Air cylinders on either side of a router's ram carry part of its weight. Each stands on a small shelf bracket on the front of the saddle. This part is the back of that bracket and fixes it to the saddle. It is needed left and right, 80 a year.

Datum: the saddle's centre line and lower edge, x outward, z up.
- The shelf, 15 mm thick, is welded to it with its top at z = 555, from x = 140 to 225. A 10 mm gusset hangs below the shelf at x = 145, down to z = 435.
- The cylinder's axis is at x = 188, 131 mm in front of the saddle. It presses down with 660 N. Its rod and a 40 mm collar hang below the shelf.
- Rail carriages slide past, out to x = 121. The saddle ends at x = 270.
- Behind the bracket, four M8 screws hold another carriage to the saddle's back. Their heads lie flush in 15 mm counterbores in the saddle's front, at x = 200 and 240, z = 455 and 495.
- The bracket must come off from the front with the saddle in place.

The load is small: 660 N x 131 mm = 86 N m. What shapes the plate is access, because the rod hangs in front of it.

It is a rectangle of 12 mm S235, 128 mm wide and 120 mm high, laser-cut, drilled in a jig and painted after welding. It runs from x = 140, well clear of the carriages, to 268, just inside the saddle's edge. Its height takes the shelf and the full gusset.

Four 9 mm holes for M8 screws are all outboard of the rod, at x = 220 and 257, so a key reaches them straight from the front. They are at z = 455 and 507, where their threads in the saddle stay at least 5.5 mm clear of the carriage screws' counterbores. Tipping about the lower edge pulls each upper screw with 86,000 x 72 / (2 x (72² + 20²)) = 0.55 kN.

The plate has no handed feature: turned half round about the vertical, it fits the other side.

The part in FreeCAD (millimetres):

```python
"""Cylinder plate."""

import FreeCAD as App
import Part
from FreeCAD import Vector

FRONT = Vector(0, -1, 0)
BACK = Vector(0, 1, 0)


def span(size, middle=0):
    return middle - size / 2, middle + size / 2


def grid(xs, ys, zs):
    """All points with these coordinates; each is one number or several."""
    xs, ys, zs = (v if isinstance(v, (list, tuple)) else [v] for v in (xs, ys, zs))
    return [Vector(x, y, z) for x in xs for y in ys for z in zs]


CLEAR = {3: 3.4, 4: 4.5, 5: 5.5, 6: 6.6, 8: 9, 10: 11, 12: 13.5, 16: 17.5}
SADDLE = Vector(0, 321, 1380)
SHELF_T = 15
CYL_Z = 1935
PERCH_X = (140, 268)
PERCH_H = 105
PERCH_T = 12
PERCH_BOLTS = grid((220, 257), 0, (455, 507))


def shifted(points, way, by):
    return [p + way * by for p in points]


def block(x, y, z):
    return Part.makeBox(x[1] - x[0], y[1] - y[0], z[1] - z[0], Vector(x[0], y[0], z[0]))


def boss(points, way, d, length):
    return [Part.makeCylinder(d / 2, length, p, way) for p in points]


def drill(shape, points, way, d, depth):
    return shape.cut(boss(points, way, d, depth))


top = CYL_Z - SADDLE.z
plate = block(PERCH_X, span(PERCH_T), (top - PERCH_H - SHELF_T, top))
plate = drill(plate, shifted(PERCH_BOLTS, FRONT, PERCH_T / 2), BACK, CLEAR[8], PERCH_T)

result = plate
Part.show(result)
```
